- Short right-hand side panel of a corner TV cabinet. It carries a door, one end of a shelf and part of the top.
- Datum: case front plane, floor and the panel's inner face. Sizes in mm.
- Front post: pine, rear face 40 back, inner faces flush.
- Floor panel: 15 thick, 49 to 64 high, butting on the inner face.
- Trim under the top: underside 529 high.
- Angled rear panel: bears on this panel's rear edge, 192 back, and is screwed to it.
- Front rail: underside 24 high. This panel should end level with it.
- Two hinge plates: screws 52 back, at 120.5, 152.5, 440.5 and 472.5 high. The door weighs about 1.2 kg.
- Shelf pins: 5 mm, 50 and 152 back, 286.5 high, with one more position 32 above and below.
- Loads: 400 N down from the top; 20 N on each pin.
- Joints to the floor panel and trim are made with a screwdriver.
- Dry room, dark-walnut look. Yearly need: 10,000.

The neighbours leave a plain rectangle 152 by 505 mm, so I saw it from 15 mm MDF faced with walnut paper and only bore it afterwards. Under 400 N the upper edge sees 400 / (15 × 152) = 0.18 MPa.

Thickness is set by the fittings. A cam for the trim joint needs a bore 12 mm deep in the inner face, which leaves 3 mm outside, so the outer face stays clean. That cam sits midway along the upper edge between two dowels.

Lower down the pattern is reversed: two bolts for the floor panel with one dowel between them. Three dowels join the post. The shelf pins get six holes 9.5 mm deep, and the hinge screws get pilots 11.5 mm deep, so neither breaks through. Two pilots in the rear edge take the angled panel's screws.

CAD program (CadQuery, mm):

```python
"""Side right. Its origin is the lower front corner of the inner face, 40 behind the case front and 24 above the floor; x runs outward."""

import cadquery as cq

WIDTH = 1213
HEIGHT = 559
BOARD = 15  # MDF, over its walnut paper
OVERHANG = 35
REAR = 465  # depth of the case, from its front plane
POST_W, POST_D = 42, 40
LOWER_RAIL_H, TOE = 40, 18
PAD_H = 6
BAY_W, STILE_W = 463, 25
POCKET_WEB = 5  # wood under a pocket screw's head
CAM_D, CAM_DEPTH, CAM_REACH = 15, 12, 34  # 15 mm cam for a 34 mm bolt
BOLT_BORE = 8
BOLT_PILOT = 5
BOLT_THREAD_L = 11
DOWEL_D, DOWEL_L = 6, 30
SPARE = 1  # at the floor of a hole
BITE = 10
SCREWS = {"Back screw": (3.5, 16), "Plate screw": (3.5, 16)}
PILOT = {3.5: 2.5}
CLEAR = 0.5
PIN_D, PIN_DEPTH, PITCH, PIN_ROW = 5, 9.5, 32, (-1, 0, 1)  # shelf holes of System 32 size and pitch
PLATE_BACK = 37
PLATE_T = 5
HINGE_PITCH = 320
SIDE_MID, SIDE_ENDS = (116,), (72, 160)  # y
POST_DOWELS, POCKETS_Z = (-200, 0, 200), (-80, 80)  # from mid-height
SIDE_PINS = (50, 152)  # y, near the corners of each shelf
RAIL_Z = PAD_H + TOE
DECK = RAIL_Z + LOWER_RAIL_H
CEILING = HEIGHT - BOARD
SOFFIT = CEILING - BOARD
MID = (DECK + SOFFIT) / 2
SHELF_Z = MID - BOARD / 2
PIN_Z = SHELF_Z - PIN_D / 2
SIDE_X = WIDTH / 2 - OVERHANG - POST_W
DIVIDER_X = BAY_W / 2 + STILE_W
RUN = SIDE_X - DIVIDER_X
SIDE_REAR = REAR - RUN
BOTH = 1, -1


def bore(face, points, d, depth):
    """Holes to cut, from a face along its workplane's normal."""
    return face.pushPoints(points).circle(d / 2).extrude(depth)


# Workplanes on the faces of the side, with y and z measured as in the case
inner = cq.Workplane("YZ", origin=(0, -POST_D, -RAIL_Z))
top = cq.Workplane("XY", origin=(BOARD / 2, -POST_D, SOFFIT - RAIL_Z))
front = cq.Workplane("XZ", origin=(BOARD / 2, 0, -RAIL_Z))
rear = cq.Workplane("XZ", origin=(BOARD / 2, SIDE_REAR - POST_D, -RAIL_Z))

side = cq.Workplane("XY").box(BOARD, SIDE_REAR - POST_D, SOFFIT - RAIL_Z, centered=False)

# Side moulding: cam bolt and dowels
side = (
    side
    .cut(bore(inner, [(y, SOFFIT - CAM_REACH) for y in SIDE_MID], CAM_D, CAM_DEPTH))
    .cut(bore(top, [(0, y) for y in SIDE_MID], BOLT_BORE, -CAM_REACH))
    .cut(bore(top, [(0, y) for y in SIDE_ENDS], DOWEL_D, -(DOWEL_L - BITE + SPARE)))
)

# Bottom: cam bolts and dowel
side = (
    side
    .cut(bore(inner, [(y, DECK - BOARD / 2) for y in SIDE_ENDS], BOLT_PILOT, BOLT_THREAD_L + SPARE))
    .cut(bore(inner, [(y, DECK - BOARD / 2) for y in SIDE_MID], DOWEL_D, BITE + SPARE))
)

# Post: dowels
side = side.cut(bore(front, [(0, MID + z) for z in POST_DOWELS], DOWEL_D, -(DOWEL_L - BITE + SPARE)))

# Angled back: pilot holes
screw_d, screw_l = SCREWS["Back screw"]
side = side.cut(bore(rear, [(0, MID + z) for z in POCKETS_Z], PILOT[screw_d], screw_l + CLEAR - POCKET_WEB))

# Side shelf: pins
pins = [(y, PIN_Z + k * PITCH) for y in SIDE_PINS for k in PIN_ROW]
side = side.cut(bore(inner, pins, PIN_D, PIN_DEPTH))

# Hinge plates: pilot holes
screw_d, screw_l = SCREWS["Plate screw"]
plates = [(BOARD + PLATE_BACK, MID + h * HINGE_PITCH / 2 + s * PITCH / 2) for h in BOTH for s in BOTH]
side = side.cut(bore(inner, plates, PILOT[screw_d], screw_l + CLEAR - PLATE_T))

result = side
```
